A toothed rack swings a few degrees on this pin inside a small plastic carriage. Measured from the carriage's front face, the pin turns in 1.0 mm holes from 0 to 1.65 mm and from 5.2 to 6.1 mm, and must hold tight in the rack's 0.95 mm bores, which end at 2.6 mm in front and run from 4.45 to 5.1 mm behind; between them it passes through a coil spring with a 1.15 mm bore. The front hole has a recess 1.4 mm wide and 0.35 mm deep, the rack is held forward but may shift back by 0.1 mm; with it forward, neither end of the pin may stand out of the carriage, and behind the rear face 0.45 mm is free. It is pushed in from the front, through parts that a spring holds slightly out of line; the yearly need is 500,000.

Volume and shape both point to cold heading: a shank with a head, a point and a fine knurl that bites in the rack's front block, in C10C steel, blackened. A plain shank would hold by its 0.03 mm of press alone, which eases as the rack's plastic creeps. The knurl has 18 rolled grooves, 0.03 mm deep, for the plastic to close into. Rolling raises the crests between them to 0.99 mm across, so they pass the carriage's front hole with 0.01 mm to spare and press by 0.04 mm in the rack's bore. The knurl runs from 1.5 to 2.3 mm under the head. With the rack forward, that is 1.75 to 2.55 mm from the carriage's front face: behind the front hole, which ends at 1.65 mm, and short of the bore's end at 2.6 mm, so it lies wholly in the rack.

The shank is 0.98 mm, so it turns in the carriage with 0.02 mm of play and is a press fit in the rack. The head, 1.3 mm across and 0.2 mm thick, ends the pressing when it meets the recess's floor. In use it stands 0.1 mm off that floor, so that the rack can shift; its top is still 0.05 mm below the front face.

Under the head the pin is 5.85 mm long, which brings its tip flush with the rear face; when the rack shifts back, the tip stands out by 0.1 mm of the 0.45 mm that is free. The last 0.25 mm taper to 0.65 mm. That point finds the spring and the rear bores although they lie a little out of line.

The model, in CadQuery:

```python
"""Pivot pin."""

import cadquery as cq

LEAD_IN = 0.1
SLIDER_LENGTH = 6.1
KEYHOLE = 1.0
HEAD_RECESS_DEPTH = 0.35
RACK_PLAY = 0.1
PIVOT_D = KEYHOLE - 0.02
PIVOT_HEAD, PIVOT_HEAD_T, PIVOT_POINT, PIVOT_POINT_L = 1.3, 0.2, 0.65, 0.25
PIVOT_Y = HEAD_RECESS_DEPTH - RACK_PLAY  # under the head
PIVOT_LENGTH = SLIDER_LENGTH - PIVOT_Y
KNURL_FROM, KNURL_TO = 1.5, 2.3  # under the head; it lies wholly in the rack's front block
KNURL_D = KEYHOLE - 0.01  # across the crests, which just pass the keyhole
KNURL_GROOVES, KNURL_DEPTH = 18, 0.03


def pivot_profile():
    """Half the pin's section, from the head to the point; z = 0 under the head."""
    r, crest, head = PIVOT_D / 2, KNURL_D / 2, PIVOT_HEAD / 2
    return [(0, -PIVOT_HEAD_T), (head - LEAD_IN, -PIVOT_HEAD_T), (head, LEAD_IN - PIVOT_HEAD_T), (head, 0), (r, 0),
            (r, KNURL_FROM), (crest, KNURL_FROM), (crest, KNURL_TO), (r, KNURL_TO),
            (r, PIVOT_LENGTH - PIVOT_POINT_L), (PIVOT_POINT / 2, PIVOT_LENGTH), (0, PIVOT_LENGTH)]


pin = cq.Workplane("XZ").polyline(pivot_profile()).close().revolve(360, (0, 0), (0, 1))

# the knurl's grooves, along the pin
grooves = (
    cq.Workplane("XY")
    .workplane(offset=KNURL_FROM)
    .polarArray(KNURL_D / 2, 0, 360, KNURL_GROOVES)
    .polygon(4, 2 * KNURL_DEPTH)
    .extrude(KNURL_TO - KNURL_FROM)
)

result = pin.cut(grooves)
```
